When a DN200 vacuum valve is cleaned, a fitter reaches through its side opening, turns the 0.3 kg sealing ring a few degrees and draws it out by this handle, which in service also stops the ring from turning. Measured from the bore axis, the handle lies on the ring's flat lip, between radius 116 and 129 mm, where two M4 screws at x -122, y ±13 mm stand 3.5 mm out of the lip; a 5 mm dowel pressed into it at x -167, y 0 reaches down into a notch of the bonnet. The opening is at x -160 mm, the bonnet's room ends at x -335 mm, the parked plate can come within 5 mm of the lip's top, and all of it sees vacuum, halogen gas and 120 °C; 400 a year are needed.

A flat strip does both jobs, so the handle is laser-cut from 4 mm stainless 304 sheet, with no bends. That thickness gives the M4 screws 3.5 mm of thread, five turns, without their ends standing out, and leaves 1 mm under the plate.

The foot is 11 x 38 mm. It fits on the 13 mm wide lip and takes both screws, 26 mm apart, so that they resist the turning force as a pair. From there a strip 20 mm wide runs out to x -250 mm. With the bonnet off, 90 mm of it stands outside the opening for the hand.

Strength decides nothing here. Held by its end, the ring's 3 N at 250 mm bends the strip with 3 × 250 / 53 = 14 MPa.

The dowel's hole is reamed 0.02 mm under size for a press fit. Corners have 2 mm radii, and tumbling takes off the burrs.

The model, in CadQuery:

```python
"""Ring handle."""

import cadquery as cq

HANDLE_T, HANDLE_W, HANDLE_TIP, HANDLE_FOOT, HANDLE_HOLE = 4, 20, 250, (11, 38), (122, 13)
KEEP_X = -167
KEEP_PIN = (5, 14)
TIGHT = 0.02
HANDLE_SCREWS = [(-HANDLE_HOLE[0], side * HANDLE_HOLE[1]) for side in (-1, 1)]

foot = cq.Workplane("XY", origin=(-HANDLE_HOLE[0], 0, 0)).rect(*HANDLE_FOOT).extrude(HANDLE_T)
bar = cq.Workplane("XY", origin=(-HANDLE_TIP, 0, 0)).box(
    HANDLE_TIP - HANDLE_HOLE[0], HANDLE_W, HANDLE_T, centered=(False, True, False)
)

handle = (
    foot.union(bar)
    .edges("|Z")
    .fillet(2)
    .faces(">Z")
    .workplane(origin=(0, 0, 0))
    .pushPoints(HANDLE_SCREWS)
    .hole(4)
    .faces(">Z")
    .workplane(origin=(0, 0, 0))
    .pushPoints([(KEEP_X, 0)])
    .hole(KEEP_PIN[0] - TIGHT)
)

result = handle
```
